This housing holds the motor of a robot joint behind its strain wave gear. An arm has two; we need 400 a year.

Datum: the rear face of the gear's fixed ring, on the axis. The ring is 70 mm outside, and its last 2.2 mm are free to locate on. Twelve screw places lie on a 62 mm circle, every 30° from 15°, anticlockwise seen from the gear. Four of them, from 15° every 90°, take long M3 screws from the motor's rear. At the other eight, M3 heads 5.5 mm across and 3 high stand out behind the ring.

Inside go a frameless stator, 57 × 20 mm, with windings 53.4 mm across that stand 4 mm out at each end; a 26 × 5 mm shaft bearing; and a 17 × 23 × 3 mm shaft seal that keeps gear grease out. An end plate closes the rear, 36.5 mm behind the datum, on four M3 at 64.5 mm, from 45° every 90°; its 57.02 mm spigot enters the stator's bore by 1 mm. All of it slides through a 72 mm bore into a wider room. The motor gives 0.85 N·m and must shed its heat.

Gear, bearing and stator must share one axis, so this is a turned part. 6061-T6 also carries the motor's heat to the gear's ring and to the air round it. At 71.8 mm it slides through the 72 mm bore, and a 2.2 mm lip centres it on the gear's ring.

From the front come the seal's pocket, a 0.5 mm land, then the bearing. The land keeps the seal off the bearing's inner ring. Round the bearing a web 5 mm thick closes the gear side and clears the windings by 1.5 mm. The stator is bonded into a 57.05 mm bore that starts 10.5 mm in.

Eight pockets, 3.2 mm deep, swallow the ring's screw heads. Inside them an O-ring groove, 0.75 deep for a 1 mm cord, seals the joint face. The four long-screw holes are only 3.2 mm, because less than 1 mm of wall is left between them and the stator. The rear takes M3 threads 6.5 deep.

CAD program (CadQuery, mm):

```python
"""Motor housing 20. z = 0 is the rear face of the gear's ring; the gear lies toward +z."""

import math
import cadquery as cq

THREADS = {3: (0.5, 2.5)}  # pitch, tap drill
BOND = 0.05
LEAD = 0.4  # lead-in chamfer

body = 72
spline_od = 70  # strain wave set
spline_pcd = 62
stator = 57  # frameless motor
stack = 20
rim = 1.8

LIP = 2.2
TIE_N = 12
END_N = 4
LONG_N = 4
TIE_POCKET = 5.8
TIE_POCKET_L = 3.2
LONG_HOLE = 3.2
M3_THREAD = 6.5
BALL_OD, BALL_W, BALL_BOSS = 26, 5, 31  # 6803
INPUT_SEAL, INPUT_SEAL_W, SEAL_STOP, SEAL_STOP_W = 23, 3, 21.5, 0.5  # a land keeps the seal off the bearing's inner ring
WEB = 5
STACK_AT = 10.5
O_CORD, O_GROOVE, O_DEEP = 1, 1.5, 0.75  # behind the circular spline; the gear housing's two faces take liquid gasket, which isn't drawn

plate_pcd = (stator + body) / 2
motor_l = STACK_AT + stack + 6
o_ring = spline_pcd - 10
winding_room = stator - 2 * rim + 1.2


def polar(diameter, angles):
    return [(diameter / 2 * math.cos(math.radians(a)), diameter / 2 * math.sin(math.radians(a))) for a in angles]


def circle_of(diameter, count):
    """A bolt circle. It straddles the x axis."""
    return polar(diameter, [180 / count + 360 / count * k for k in range(count)])


def chamfered(corners):
    """A section from corners (diameter, z) or (diameter, z, chamfer), as points (radius, z)."""
    points, out = [(c[0] / 2, c[1]) for c in corners], []
    for k, corner in enumerate(corners):
        here = points[k]
        if len(corner) < 3:
            out.append(here)
            continue
        for other in (points[k - 1], points[(k + 1) % len(points)]):
            share = corner[2] / math.dist(here, other)
            out.append((here[0] + (other[0] - here[0]) * share, here[1] + (other[1] - here[1]) * share))
    return out


def drilled_depth(d, thread):
    return thread + 3 * THREADS[d][0]


screws = circle_of(spline_pcd, TIE_N)
long_holes = screws[::TIE_N // LONG_N]
tie_holes = [at for at in screws if at not in long_holes]

BALL_AT = INPUT_SEAL_W + SEAL_STOP_W + BALL_W  # inner face of the front bearing

outside = body - 0.2
motor_housing_section = [
    (INPUT_SEAL, 0, 0.3), (spline_od, 0), (spline_od, LIP, 0.3), (outside, LIP, 0.2),
    (outside, -motor_l, LEAD), (stator + BOND, -motor_l, LEAD), (stator + BOND, -STACK_AT),
    (winding_room, -STACK_AT), (winding_room, -BALL_AT), (BALL_OD, -BALL_AT, 0.3),
    (BALL_OD, BALL_W - BALL_AT), (SEAL_STOP, BALL_W - BALL_AT),
    (SEAL_STOP, -INPUT_SEAL_W), (INPUT_SEAL, -INPUT_SEAL_W),
]

groove = o_ring + O_CORD
front = cq.Workplane("XY")
web = cq.Workplane("XY", origin=(0, 0, -WEB))
rear = cq.Workplane("XY", origin=(0, 0, -motor_l))

housing = (
    cq.Workplane("XZ")
    .polyline(chamfered(motor_housing_section))
    .close()
    .revolve(360, (0, 0, 0), (0, 1, 0))
)
housing = housing.cut(web.circle(winding_room / 2).circle(BALL_BOSS / 2).extrude(WEB - BALL_AT))
housing = housing.cut(front.circle((groove + O_GROOVE) / 2).circle((groove - O_GROOVE) / 2).extrude(-O_DEEP))
housing = housing.cut(front.pushPoints(tie_holes).circle(TIE_POCKET / 2).extrude(-TIE_POCKET_L))
housing = housing.cut(front.pushPoints(long_holes).circle(LONG_HOLE / 2).extrude(-motor_l))

# blind tapped holes in the rear face
end_holes = rear.pushPoints(circle_of(plate_pcd, END_N))
housing = housing.cut(end_holes.circle(3 / 2).extrude(M3_THREAD))
housing = housing.cut(end_holes.circle(THREADS[3][1] / 2).extrude(drilled_depth(3, M3_THREAD)))

result = housing
```
